Inside a robot's base, a battery holder and a small circuit board must face a service window. Design what holds them. Datum: the base's axis and the top of a level shelf; y runs from the axis toward the window, x to the right as seen from the window, z up.

The shelf has two M4 threads at x ±30, y 138. The holder (50 × 58 mm, M3 screws at x −38.5 and −7.5, z 38) and the board (42 × 56 mm, M3 screws at x 11.5 and 44.5, z 14.5 and 61.5) both mount against a plane at y 124. Behind it a round body turns, 119 mm in radius, with a ceiling at z 81. By the shelf the drum wall is at radius 160.5, with a 5 mm fillet, so the shelf is flat out to radius 155.5. Load: under 0.2 kg, with the robot's jolts. Dry, some dust. 400 a year.

One bent sheet gives both faces, so I use an L in 3 mm DC01, laser cut, bent, tapped and zinc plated.

The upright's front lies at y 124 and its back at y 121, which leaves 2 mm to the turning body. There is no room for nuts behind it, so the six M3 holes are tapped in the sheet. Its 3 mm thickness gives one diameter of thread, enough for parts this light.

The upright is 104 mm wide and 69 mm high. It backs the holder and board fully and stops 12 mm under the ceiling. The foot turns toward the window, where a key reaches its two M4 screws before the holder and board go on, and ends at y 146, where its corners, at radius 155, stop just short of the drum wall's fillet. The inside bend radius is 3 mm, one sheet thickness.

The part in build123d (millimetres):

```python
"""Battery bracket. Here the window lies toward -y, and the shelf's top is at z = 58."""

import math
from typing import NamedTuple
from build123d import *

CUT = Mode.SUBTRACT
FRONT = (1, 0, 0)
NEAR = (0, -1, 0)
UP = (0, 0, 1)
INSERT_D, INSERT_LENGTH = 6, 8  # slotted brass thread insert M4, not used here
PITCH = {3: 0.5, 4: 0.7, 5: 0.8, 6: 1, 8: 1.25, 10: 1.5, 12: 1.5, 14: 2, 16: 1.5}  # M12 and M16 are fine threads
CLEARANCE = {3: 3.4, 4: 4.5, 5: 5.5, 6: 6.6, 8: 9, 10: 11, 14: 15}
COUNTERBORE = {3: 6, 4: 8, 5: 10, 6: 11, 8: 15, 10: 18, 14: 24}


def facing(origin, way):
    """A plane that looks along way."""
    return Plane(origin, x_dir=(0, way[0], 0) if abs(way[0]) == 1 else FRONT, z_dir=way)


def grid(width, height, x=0.0, y=0.0):
    return tuple((x + i * width / 2, y + j * height / 2) for i, j in ((-1, -1), (1, -1), (1, 1), (-1, 1)))


class Holes(NamedTuple):
    """Like holes in a face. kind: drill, ream or tap; sink: a counterbore's diameter and depth."""
    face: Plane
    spots: tuple
    d: float
    depth: float
    kind: str = "drill"
    through: bool = True
    sink: tuple = ()

    @property
    def core(self):
        return round(self.d - PITCH[self.d] + 0.01, 1) if self.kind == "tap" else self.d

    @property
    def drilled(self):
        return self.depth + (2.5 * PITCH[self.d] if self.kind == "tap" else self.kind == "ream") * (not self.through)

    def places(self, lift=0.0):
        return [self.face.location * Pos(x, y, lift) for x, y in self.spots]

    def seen_from(self, place):
        return self._replace(face=Plane(place.inverse() * self.face.location))


class Bolts(NamedTuple):
    """Like screws. The thread begins at face; grip is what lies between it and the heads."""
    face: Plane
    spots: tuple
    size: int
    length: float
    grip: float
    washer: float = 0  # thickness of a captive one

    def tapped(self, through=0.0):
        depth = through or math.ceil(self.length - self.grip - self.washer + 1.6 * PITCH[self.size])
        return Holes(self.face, self.spots, self.size, depth, "tap", bool(through))

    def for_inserts(self):
        return self.tapped()._replace(d=INSERT_D, depth=INSERT_LENGTH + 0.5)

    def clear(self, sunk=0.0, across=0.0):
        sink = (across or COUNTERBORE[self.size], sunk) if sunk else ()
        return Holes(self.face.offset(self.grip + sunk), self.spots, CLEARANCE[self.size], self.grip + sunk, sink=sink)

    def places(self):
        return self.tapped().places(self.grip)


def level(z, way=UP):
    return facing((0, 0, z), way)


SHELF = (40, 58)
ANGLE_THICK = 3
BATTERY_FACE, BATTERY_BRACKET = facing((0, -124, SHELF[1]), NEAR), (52, 69, 22)  # half width, height, foot
HOLDER_AT = (-23, 38)
CELL_PITCH = 15.5
BOARD_AT, BOARD, SPACER = (28, 38), (42, 56, 1.6), (6, 5)
BATTERY_BOLTS = Bolts(level(SHELF[1]), ((-30, -138), (30, -138)), 4, 10, ANGLE_THICK)
HOLDER_BOLTS = Bolts(BATTERY_FACE, tuple((HOLDER_AT[0] + k * CELL_PITCH, HOLDER_AT[1]) for k in (-1, 1)), 3, 5, 1.5)
BOARD_SPOTS = grid(33, 47)
BOARD_BOLTS = Bolts(Plane(BATTERY_FACE.location * Pos(*BOARD_AT)), BOARD_SPOTS, 3, 10, SPACER[1] + BOARD[2])
BATTERY_BRACKET_HOLES = [BATTERY_BOLTS.clear(), HOLDER_BOLTS.tapped(ANGLE_THICK), BOARD_BOLTS.tapped(ANGLE_THICK)]


def outline(corners):
    """A polygon of corners (x, y) or (x, y, radius)."""
    with BuildSketch() as shape:
        Polygon(*(c[:2] for c in corners), align=None)
        for x, y, radius in (c for c in corners if len(c) == 3):
            fillet(shape.vertices().sort_by_distance((x, y, 0))[0], radius)
    return shape.sketch


def prism(plane, sketch, start, end, mode=Mode.ADD, taper=0.0):
    """Extrudes a sketch from start to end along the plane's normal."""
    extrude(plane.offset(start) * sketch, amount=abs(end - start), dir=plane.z_dir * math.copysign(1, end - start), taper=taper, mode=mode)


def across(sketch, y0, y1, mode=Mode.ADD, taper=0.0):
    """Extrudes a side view (x, z) from y0 to y1."""
    prism(Plane.XZ, sketch, -y0, -y1, mode, taper)


def turned(profile, plane=Plane.XY, mode=Mode.ADD):
    """Revolves corners (radius, z) about the plane's normal."""
    revolve(plane.location * (Plane.XZ * outline(profile)), Axis(plane.origin, plane.z_dir), mode=mode)


def drill(patterns):
    """Cuts patterns of holes; blind ones end in the drill's point."""
    for holes in patterns:
        r, core, end = holes.d / 2, holes.core / 2, holes.depth + 0.3 * holes.through
        line = [(holes.sink[0] / 2, 0), (holes.sink[0] / 2, -holes.sink[1]), (r, -holes.sink[1])] if holes.sink else [(r, 0)]
        line += [(r, -end)] + [(core, -end), (core, -holes.drilled)] * (holes.drilled > end)
        with BuildPart(mode=Mode.PRIVATE) as tool:
            turned([(0, 0), *line, (0, -end if holes.through else -holes.drilled - 0.6 * core)])
        with Locations(*holes.places()):
            add(tool.part, mode=CUT)


(half, height, foot), (_, y, z) = BATTERY_BRACKET, BATTERY_FACE.origin
with BuildPart() as bracket:
    section = [(y - foot, z), (y + ANGLE_THICK, z, 2 * ANGLE_THICK), (y + ANGLE_THICK, z + height), (y, z + height),
               (y, z + ANGLE_THICK, ANGLE_THICK), (y - foot, z + ANGLE_THICK)]
    prism(Plane.YZ, outline(section), -half, half)
    drill(BATTERY_BRACKET_HOLES)

result = bracket.part
```
